- Function: takes the drive off the shaft of a small DC motor in a toy.
- Motor shaft: smooth steel, 2 mm across, 8 mm long. Datum: its free end, with z toward the motor.
- Driven wheel: 30 teeth, module 0.5, pressure angle 20°, profile shift −0.3, between z = 0 and 2.5 mm, 10 mm from the shaft's axis.
- Reduction in this pair: 3 to 1.
- Room: another wheel ends 0.7 mm beyond the shaft's end, and the motor's plate starts at z = 6 mm.
- Torque up to 1.4 mN m when the motor starts, about 1,600 rpm in use.
- It should run quietly, at 5 to 60 °C.
- 10,000 a year, fitted in the factory.

The ratio and the wheel fix 10 teeth of module 0.5. So few teeth would be badly undercut, so the profile is shifted by +0.3, which matches the wheel's −0.3. It also moves the root out to 2.03 mm radius and leaves 1.07 mm of wall round the bore. The addendum is cut to 0.85, since the shift would otherwise make the tips thin.

The shaft is smooth, so only the press fit carries the torque: 1.4 mN m at 1 mm radius, or 1.4 N of friction. The bore is 1.9 mm with a band of +0.065/0, which gives 0.035 to 0.1 mm of interference. The pinion is 3.5 mm long, 1 mm more than the wheel is wide, for extra grip. It still ends 2.5 mm short of the motor's plate.

Moulded acetal runs quietly and stretches over the shaft. The grip after time at 60 °C has to be tested.

CAD program (CadQuery, mm):

```python
"""Motor pinion."""

from math import acos, cos, degrees, pi, radians, sin, tan
import cadquery as cq

PRESSURE_ANGLE = 20
FINE_MODULE = 0.5
PINION_TEETH = 10
FINE_SHIFT = 0.3
FINE_BACKLASH = 0.12
PINION_W = 3.5
PINION_BORE = 1.9


def polar(radius, angle):
    return radius * cos(radians(angle)), radius * sin(radians(angle))


def toothed(module, teeth, backlash, shift=0.0, addendum=1.0, dedendum=1.25):
    """An involute spur gear's outline, with a tooth on +x."""
    pitch_r, angle = module * teeth / 2, radians(PRESSURE_ANGLE)
    base, tip, root = pitch_r * cos(angle), pitch_r + module * (addendum + shift), pitch_r - module * (dedendum - shift)
    thickness = module * (pi / 2 + 2 * shift * tan(angle)) - backlash / 2

    def flank(radius, way, turn=0):
        roll = acos(min(base / radius, 1))
        return polar(radius, turn + way * degrees(thickness / 2 / pitch_r + tan(angle) - angle - tan(roll) + roll))

    foot = base if base > root + 0.2 * module else root
    middle = (foot + tip) / 2
    outline = cq.Workplane("XY").moveTo(*flank(root, -1))
    for tooth in range(teeth):
        turn = tooth * 360 / teeth
        if tooth > 0:
            outline = outline.lineTo(*flank(root, -1, turn))
        if foot > root:
            outline = outline.lineTo(*flank(foot, -1, turn))
        outline = (
            outline.threePointArc(flank(middle, -1, turn), flank(tip, -1, turn))
            .lineTo(*flank(tip, 1, turn))
            .threePointArc(flank(middle, 1, turn), flank(foot, 1, turn))
        )
        if foot > root:
            outline = outline.lineTo(*flank(root, 1, turn))
    return outline.close()


def pinion_teeth():
    return toothed(FINE_MODULE, PINION_TEETH, FINE_BACKLASH, FINE_SHIFT, addendum=0.85)


pinion = (
    pinion_teeth()
    .extrude(PINION_W)
    .faces(">Z")
    .workplane(origin=(0, 0, PINION_W))
    .hole(PINION_BORE)
)

result = pinion
```
